This shaft carries one drive wheel of a floor robot and turns it. Datum: the gearbox's output face, with distances positive toward the wheel.

The gearbox has a hollow shaft, bore 14 with a 5 mm keyway, reaching 64 behind the face. It may take torque but no side load. Two angular contact bearings, 20 x 47 x 14, sit back to back from 16 to 44. Their inner rings must be clamped together to preload them, and the housing is bored 40 mm from the face up to the bearings. A lip seal for a 25 mm shaft runs between 47 and 55. The wheel's hub is 50 wide from 56 to 106, bore 20 H7, with a 6 mm keyway.

At a duct's edge the wheel takes 500 N at its middle. The motor's brake can put 16 N m through the shaft. 40 a year.

Everything stacks against one collar, 25 mm in diameter from 44 to 56. Its inner side stops the bearings, its outer side stops the wheel, and the seal runs on it. An M20 x 1 thread on the gearbox side takes a lock nut, which presses both inner rings against the collar. A slot along the thread holds the nut's tab washer.

The stub is 13.94 mm, so it floats in the 14 mm bore and passes torque through a 5 mm key. Its keyway leaves an 11 mm core, where 16 N m gives 62 MPa. The 500 N bends the 20 mm journal at the collar's inner side by 500 × 37 = 18.5 N m, or 24 MPa. Plain C45 covers both without hardening.

The wheel seat ends 1 mm inside the hub's face, so an end washer on the M8 thread clamps the hub and not the shaft. The part is turned from both ends, its keyways are milled, and it is blackened.

The model, in build123d:

```python
"""Axle."""

from typing import NamedTuple
from build123d import *

DOWN = (0, 0, -1)
STANDING = (Align.CENTER, Align.CENTER, Align.MIN)
PITCH = {3: 0.5, 4: 0.7, 5: 0.8, 6: 1, 8: 1.25, 16: 1.5}  # M16 is a gland thread
LEAD_IN = 0.5


class Holes(NamedTuple):
    """Like holes: their mouths, the drill's way, the diameter (a thread's major) and the full depth."""

    at: list
    along: tuple
    d: float
    depth: float
    thread: float = 0  # length tapped
    reamed: bool = False


def from_top(points, z, d, depth, **more):
    return Holes([(x, y, z) for x, y in points], DOWN, d, depth, **more)


WHEEL_W = 50
TRACK = 666
GEAR_FACE = 252
GEAR_BORE = 14
BEARING_BORE = 20
BEARING_W = 14
BEARING_PRESS = 0.01
MOUNT_T = 46
SPIGOT_H, SEAL_CAP_GAP = 2.6, 0.6  # the seal cap's flange stands off the mount, so that its screws clamp the outer rings
SEAL_CAP_Z = MOUNT_T + SEAL_CAP_GAP
STACK_TOP = SEAL_CAP_Z - SPIGOT_H
SEAT_Z = STACK_TOP - 2 * BEARING_W
COLLAR_D = 25
HUB_Z = TRACK / 2 - WHEEL_W / 2 - GEAR_FACE
AXLE_START = -52
AXLE_END = HUB_Z + WHEEL_W - 1
SLIP = 0.02
RELIEF_W = 2
RELIEF_D = 18.4
AXLE_RELIEF_Z, AXLE_CENTRE_D = SEAT_Z - 0.5, 5.5
AXLE_SHOULDER, STUB_PLAY = 1, 0.06  # the stub floats in the hollow shaft, which takes torque only
TAB_SLOT = (5, 21, 2, BEARING_BORE, SEAT_Z - 7.5)
GEAR_KEY, WHEEL_KEY = (5, 32, 3, GEAR_BORE, -24), (6, 36, 3.5, BEARING_BORE, HUB_Z + WHEEL_W / 2)
AXLE_TAP = from_top([(0, 0)], AXLE_END, 8, 24, thread=19)


def drill(*groups):
    """Cuts groups of holes into the piece that is being built."""
    for holes in groups:
        core = holes.d - PITCH[holes.d] if holes.thread else holes.d
        with Locations(*[Plane(p, z_dir=holes.along) for p in holes.at]):
            if holes.depth > holes.thread:
                Cylinder(core / 2, holes.depth, align=STANDING, mode=Mode.SUBTRACT)
            if holes.thread:
                Cylinder(holes.d / 2, holes.thread, align=STANDING, mode=Mode.SUBTRACT)


def slots(length, width, plane=Plane.XY, at=((0, 0),), turn=0):
    with BuildSketch(plane) as sketch:
        with Locations(*at):
            SlotOverall(length, width, rotation=turn)
    return sketch.sketch


def outline(corners, plane=Plane.XY):
    """A polygon through corners (u, v) or (u, v, radius)."""
    with BuildSketch(plane) as sketch:
        Polygon(*[c[:2] for c in corners], align=None)
        if sketch.sketch_local.face().normal_at().Z < 0:
            Polygon(*[c[:2] for c in corners[::-1]], align=None, mode=Mode.REPLACE)
        for u, v, r in (c for c in corners if len(c) > 2):
            fillet(sketch.vertices().sort_by_distance((u, v, 0))[0], r)
    return sketch.sketch


def profile(corners):
    """Half the section of a round piece about z, through corners (diameter, z) or (diameter, z, radius)."""
    return outline([(c[0] / 2, *c[1:]) for c in corners], Plane.XZ)


AXLE_GEAR_END = [(GEAR_BORE - STUB_PLAY - 2, AXLE_START), (GEAR_BORE - STUB_PLAY, AXLE_START + 1), (GEAR_BORE - STUB_PLAY, AXLE_SHOULDER),
                 (RELIEF_D, AXLE_SHOULDER), (BEARING_BORE, AXLE_SHOULDER + 0.8), (BEARING_BORE, AXLE_RELIEF_Z), (BEARING_BORE + BEARING_PRESS, AXLE_RELIEF_Z + RELIEF_W),
                 (BEARING_BORE + BEARING_PRESS, STACK_TOP), (COLLAR_D - 2 * LEAD_IN, STACK_TOP), (COLLAR_D, STACK_TOP + LEAD_IN), (COLLAR_D, HUB_Z - 1)]
AXLE_WHEEL_END = [(BEARING_BORE - SLIP - 2, AXLE_END), (BEARING_BORE - SLIP, AXLE_END - 1), (BEARING_BORE - SLIP, HUB_Z), (COLLAR_D - 1, HUB_Z), (COLLAR_D, HUB_Z - 1)]

with BuildPart() as axle:
    revolve(profile([(0, AXLE_START + AXLE_CENTRE_D / 2), (AXLE_CENTRE_D, AXLE_START), *AXLE_GEAR_END, *AXLE_WHEEL_END[-2::-1], (0, AXLE_END)]))
    revolve(profile([(RELIEF_D, AXLE_RELIEF_Z), (COLLAR_D, AXLE_RELIEF_Z), (COLLAR_D, AXLE_RELIEF_Z + RELIEF_W), (RELIEF_D, AXLE_RELIEF_Z + RELIEF_W)]), mode=Mode.SUBTRACT)
    for width, length, depth, d, z in (GEAR_KEY, TAB_SLOT, WHEEL_KEY):
        extrude(slots(length, width, Plane.YZ.offset(d / 2 - depth), [(0, z)], 90), width, mode=Mode.SUBTRACT)
    drill(AXLE_TAP)

result = axle.part
```
